The shaft that pulls the tape in a cassette deck needs designing; one per deck, 10,000 a year.

Heights are from its lower end, which stands on a nylon-tipped thrust screw. A flywheel with a 3 mm bore sits at 3.5 to 12.5 mm, goes on from above and must not slip. Two oil-soaked bronze bushes, 3 mm bore, sit at 13 to 19 and 29 to 35 mm. A push-on oil washer with a 2.89 mm bore follows at 35.3 mm. The tape, 3.81 mm wide, runs centred at 44.5 mm, where a rubber roller presses it with 4.3 N.

The tape must move at 47.6 mm/s within 1%; the motor's servo will be set to suit your diameter. Cassettes are lowered over the upper end, thousands of times. Room air, some oil, 2,000 hours of running.

Tape speed follows this diameter directly, so the shaft is ground. Stainless steel 420 can be hardened against wear from tape and bushes and needs no plating, which would alter the size.

The running length is 2.97 mm thick, 0.03 mm less than the bushes. At 306 rpm it gives π × 2.97 × 306 / 60 = 47.6 mm/s; an error of 0.01 mm would change that by 0.34%.

Below 12.5 mm the shaft grows to 3.02 mm. The flywheel slides freely down the thinner part and presses on only over its own seat, and the step ends 0.5 mm short of the lower bush.

The roller's 4.3 N bends the shaft by about 0.008 mm at the tape, 12.5 mm above the middle of the upper bush.

The lower end is a dome of 2.5 mm radius, which touches the nylon near the axis, where friction has little lever. The shaft is 48 mm long, and a 0.6 mm chamfer at the top leads the cassette on.

CAD program (OpenSCAD, mm):

```openscad
/* Capstan. */

$fn = 96;

CAPSTAN_L = 48;
JOURNAL_D = 2.97;
SEAT_D = 3.02;
SEAT_L = 12.5;
POINT = 0.6;
DOME = 2.5;  // radius of the domed end

DOME_STEPS = 16;
dome_angle = asin(SEAT_D / 2 / DOME);

// Arc from the tip on the axis out to the seat diameter
dome = [
    for (i = [0 : DOME_STEPS])
        let (a = dome_angle * i / DOME_STEPS)
        [DOME * sin(a), DOME * (1 - cos(a))]
];

module capstan() {
    rotate_extrude()
        polygon(concat(dome, [
            [SEAT_D / 2, SEAT_L],
            [JOURNAL_D / 2, SEAT_L],
            [JOURNAL_D / 2, CAPSTAN_L - POINT],
            [JOURNAL_D / 2 - POINT, CAPSTAN_L],
            [0, CAPSTAN_L]
        ]));
}

capstan();
```
